The neutral connector of a 200 A meter box stands clear of the back wall and must be bonded to it. This part carries it and makes the bond. Datum: back wall surface and connector centre, in mm.

- Connector: flat underside 38 from the wall, 18 wide, with M6 threads 8 above and 8 below the centre. Its screws have 10 heads, 14 washers, and go in from behind before this part is fitted.
- Back wall: M5 threads 35 above and 35 below the centre, reached from the front, with 11 washers. The wall is painted, but the threads and this part's seats stay bare.
- Insulators stand on both sides; keep within 10 of the centre line.
- Tightening the connector's cable screws puts 31 N·m on it, about an axis square to the wall.
- It carries fault current only, 10 kA until the supply clears.
- Quantity: 20,000 a year.

A bridge with two feet does the job: flat top under the connector, legs down to the wall, feet turned outward where a screwdriver reaches them. Since it carries current only in a fault, galvanised steel will do in place of copper. It is pierced and cut from strip, then folded on a multi-slide.

The strip is 18 x 2 mm, which leaves 1 mm to the insulators on each side. Both legs together give 2 x 18 x 2 = 72 mm² for the fault current. Whether that survives 10 kA has to be tested.

The top is 44 mm long, so both 14 mm washers lie flat between the bends, and it stands 38 mm off the wall. The feet make it 86 mm overall, with 5.5 mm holes 70 mm apart. If the feet took all of the 31 N·m, each screw would see 31 / 0.07 = 443 N sideways.

The model, in build123d:

```python
"""Neutral support. X runs up the back wall, Z out of it."""

from build123d import *

T, BEND_R = 1.5, 1.5
M5_CLEAR = 5.5
M6_CLEAR = 6.6
NEUTRAL_H = 28
NEUTRAL_FACE = 71
KEEL, BOND_AT = 5, 8  # height of the keel under the connector; its two M6 screws' distance from the centre
SUPPORT_T, SUPPORT_W, SUPPORT_TOP, SUPPORT_L, SUPPORT_HOLE = 2, 18, 44, 86, 35
SUPPORT_H = NEUTRAL_FACE - NEUTRAL_H - KEEL


def both_sides(half):
    return [(-x, y) for x, y in half[::-1]] + half


SUPPORT_LINE = both_sides([((SUPPORT_TOP - SUPPORT_T) / 2, SUPPORT_H - SUPPORT_T / 2), ((SUPPORT_TOP - SUPPORT_T) / 2, SUPPORT_T / 2), (SUPPORT_L / 2, SUPPORT_T / 2)])


def bent(line, plane, length, t=T, r=BEND_R):
    """Sheet bent along a middle line."""
    with BuildSketch(plane) as section:
        with BuildLine():
            FilletPolyline(*line, radius=r + t / 2)
        trace(line_width=t)
    extrude(section.sketch, length, dir=plane.z_dir)


with BuildPart() as support:
    bent(SUPPORT_LINE, Plane.XZ.offset(-SUPPORT_W / 2), SUPPORT_W, SUPPORT_T, SUPPORT_T)
    with GridLocations(2 * SUPPORT_HOLE, 0, 2, 1):
        Cylinder(M5_CLEAR / 2, 2 * SUPPORT_T, mode=Mode.SUBTRACT)
    with GridLocations(2 * BOND_AT, 0, 2, 1):
        Hole(M6_CLEAR / 2)

result = support.part
```
